Turning freely on the 5.97 mm tail of a gearbox's output shaft, this pinion joins two wheels of a pan-tilt drive. From the 10.5 mm bush flange it stands on, the driving wheel, 10 mm bore and 5.5 mm wide, must lie from 3.0 to 8.5 mm with the pinion midway in its 0.2 mm of end play, because another wheel passes below 2.7 mm and 6.9 mm from the axis. The driven wheel, 46 hardened teeth of module 0.5 with a shift of -0.4, lies from 10.76 to 13.26 mm at 17 mm between centres, and the shaft steps out at 13.46 mm with a 0.6 mm fillet. The torque is 1.05 N m running and 1.9 N m stalled, at up to 7 rpm. We make 3,000 a year.

A mesh only 2.5 mm wide carries 1.05 N m / 5.5 mm = 190 N. I estimate 1,440 MPa on the flanks, which is too much for tempered bar, so the pinion is 16MnCr5, case-hardened to 60 HRC after hobbing.

The centre distance gives 22 teeth. They need no shift against undercut, but +0.4 lifts the roots to 10.15 mm and leaves 1.07 mm of steel over an 8 mm bore. That bore is ground after hardening for two bought bushes, 6 x 8 x 6 mm. At 13.26 mm long, the pinion has room for both and for the shaft's fillet.

The lower end is a plain skirt, 9.6 mm across and 2.9 mm long. It stands on the flange, lifts the driving wheel over its neighbour and clears that wheel's teeth by 2.1 mm. A knurled 10.02 mm seat above it holds the driving wheel against the teeth.

CAD program (CadQuery, mm):

```python
"""Third pinion; z = 0 is the skirt's end, 0.1 above the bush flange when the pinion is midway in its end play."""

import math
import cadquery as cq

BOX_H = 25
LID_T = 3.04  # one diameter of thread for the M3 screws
CASE_FLOOR = 1.4
PLAY, PRESS, EDGE = 0.1, 0.02, 0.3  # end play; interference on diameter; lead-in chamfers
LEAD_ANGLE = 30  # of the lead-ins on the thin ends of the pinions, from the axis
SHAFT_COLLAR_T = 0.4
FLANGE_T = 0.5
IDLER_BUSH_D = 8
PRESSURE_ANGLE = 20
BACKLASH = 0.04
MODULE = 0.5
PINION_TEETH = 22
PINION_SHIFT = 0.4
WHEEL_W = {1: 2.6, 2: 5.5, 4: 6}  # by stage
WHEEL_GAP = 0.2  # between wheels that overlap
SPIGOT_D = 10  # knurled, in the wheel of the stage before; a hardened wheel's bore is ground down to its core, which the knurl bites
SKIRT_D = 9.6  # the third pinion's plain end, which stands on the tail bush
FLOOR_Z = CASE_FLOOR - BOX_H
BUSH_IN = LID_T + PLAY
LEAD_IN = EDGE * math.tan(math.radians(LEAD_ANGLE))
COLLAR_Z = -BUSH_IN - PLAY - SHAFT_COLLAR_T  # its underside, on the output wheel
WHEEL_Z = {1: FLOOR_Z + FLANGE_T + PLAY, 4: COLLAR_Z - WHEEL_W[4]}
WHEEL_Z[2] = WHEEL_Z[1] + WHEEL_W[1] + WHEEL_GAP + PLAY
PINION_Z = WHEEL_Z[1]
SKIRT_L = WHEEL_Z[2] - PINION_Z
SPIGOT_L = SKIRT_L + WHEEL_W[2]
PINION_L = WHEEL_Z[4] - PLAY - PINION_Z
PINION_BORE = IDLER_BUSH_D


def polar(radius, angle):
    return (radius * math.cos(math.radians(angle)), radius * math.sin(math.radians(angle)))


def turned(profile):
    """The solid turned from the half section through these (diameter, z) points."""
    points = [(d / 2, z) for d, z in profile]
    return cq.Workplane("XZ").polyline(points).close().revolve(360, (0, 0, 0), (0, 1, 0))


def teeth_outline(plane, module, teeth, shift):
    """Involute teeth, one of them on +x."""
    alpha = math.radians(PRESSURE_ANGLE)
    pitch = module * teeth / 2
    base, root, tip = pitch * math.cos(alpha), pitch - (1.25 - shift) * module, pitch + (1 + shift) * module
    thick = module * (math.pi / 2 + 2 * shift * math.tan(alpha)) - BACKLASH
    start = max(base, root)

    def flank(r, k, side):
        roll = math.acos(min(base / r, 1))
        half = thick / 2 / pitch + math.tan(alpha) - alpha - math.tan(roll) + roll
        return polar(r, k * 360 / teeth + side * math.degrees(half))

    outline = plane.moveTo(*flank(root, 0, -1))
    for k in range(teeth):
        if start > root:
            outline = outline.lineTo(*flank(start, k, -1))
        outline = (
            outline
            .threePointArc(flank(0.55 * start + 0.45 * tip, k, -1), flank(tip, k, -1))
            .threePointArc(polar(tip, k * 360 / teeth), flank(tip, k, 1))
            .threePointArc(flank(0.55 * start + 0.45 * tip, k, 1), flank(start, k, 1))
        )
        if start > root:
            outline = outline.lineTo(*flank(root, k, 1))
        outline = outline.threePointArc(polar(root, (k + 0.5) * 360 / teeth), flank(root, (k + 1) % teeth, -1))
    return outline.close()


def spigot_profile():
    """The (diameter, z) points of the pinion's spigot, from its end to its teeth."""
    d = SPIGOT_D + PRESS
    return [(SKIRT_D - 2 * LEAD_IN, 0), (SKIRT_D, EDGE), (SKIRT_D, SKIRT_L - EDGE), (d, SKIRT_L), (d, SPIGOT_L)]


spigot = turned([(0, 0), *spigot_profile(), (0, SPIGOT_L)])
teeth = teeth_outline(
    cq.Workplane("XY", origin=(0, 0, SPIGOT_L)), MODULE, PINION_TEETH, PINION_SHIFT
).extrude(PINION_L - SPIGOT_L)

result = (
    spigot.union(teeth)
    .faces("<Z").workplane(origin=(0, 0, 0))
    .cskHole(PINION_BORE, PINION_BORE + 2 * LEAD_IN, 2 * LEAD_ANGLE)
    .faces(">Z").workplane(origin=(0, 0, 0))
    .cskHole(PINION_BORE, PINION_BORE + 2 * LEAD_IN, 2 * LEAD_ANGLE)
)
```
